- The base of a post that carries an emergency stop button on a machine's deck.
- Datum: the post's axis at deck level. The post is a round tube, 30 outside and 24 inside.
- The deck is 10 mm steel plate. A control cable of 6.4 comes up through it on the axis and goes on inside the post.
- A motor's end overhangs the deck from 147 up. Its face lies 20 from the axis on one side, so both the foot and the tools that fix it must stay on the near side of that face.
- Someone may fall against the button: 300 N, 960 above the deck, square to the direction toward the motor.
- The post must be removable.
- Dusty, sometimes wet. 40 a year.

The push makes 300 x 0.96 = 288 Nm at the deck, so the foot wants length in that direction. I make it 110 long. With bolts 40 each side of the axis, the far pair works 95 from the tipping edge and sees about 1.5 kN each, light for M8.

Across, the motor leaves only 20 on one side. The plate is 56 wide and set 10 off the axis, so it ends at 18, and the four 9 mm holes lie where a socket still passes the motor.

The plate bends most where it leaves the tube on the side it tips toward: 3 kN at 40 mm over a section 56 x 10 gives about 130 MPa, fine for S235. A 14 mm hole on the axis passes the cable and leaves a shoulder under the tube. It is one laser-cut piece with 5 mm corners, welded to the post.

The part in OpenSCAD (millimetres):

```openscad
// Stop foot.

$fn = 96;

STOP_FOOT = [110, 56];
STOP_FOOT_T = 10;
STOP_FOOT_R = 5;
STOP_FOOT_Y = -10;
STOP_FOOT_BOLTS = [for (i = [-1, 1], j = [-1, 1]) [i * 40, STOP_FOOT_Y + j * 14]];
STOP_CONDUIT_D = 14;
CLEAR_M8 = 9;
eps = 0.01;

module rounded_rectangle(size, r) {
    offset(r) offset(delta = -r) square(size, center = true);
}

// Holes through the foot, square to its faces.
module drill(d, at = [[0, 0]]) {
    for (p = at)
        translate([p[0], p[1], -eps])
            cylinder(d = d, h = STOP_FOOT_T + 2 * eps);
}

difference() {
    linear_extrude(STOP_FOOT_T)
        translate([0, STOP_FOOT_Y])
            rounded_rectangle(STOP_FOOT, STOP_FOOT_R);
    drill(CLEAR_M8, STOP_FOOT_BOLTS);
    drill(STOP_CONDUIT_D);
}
```
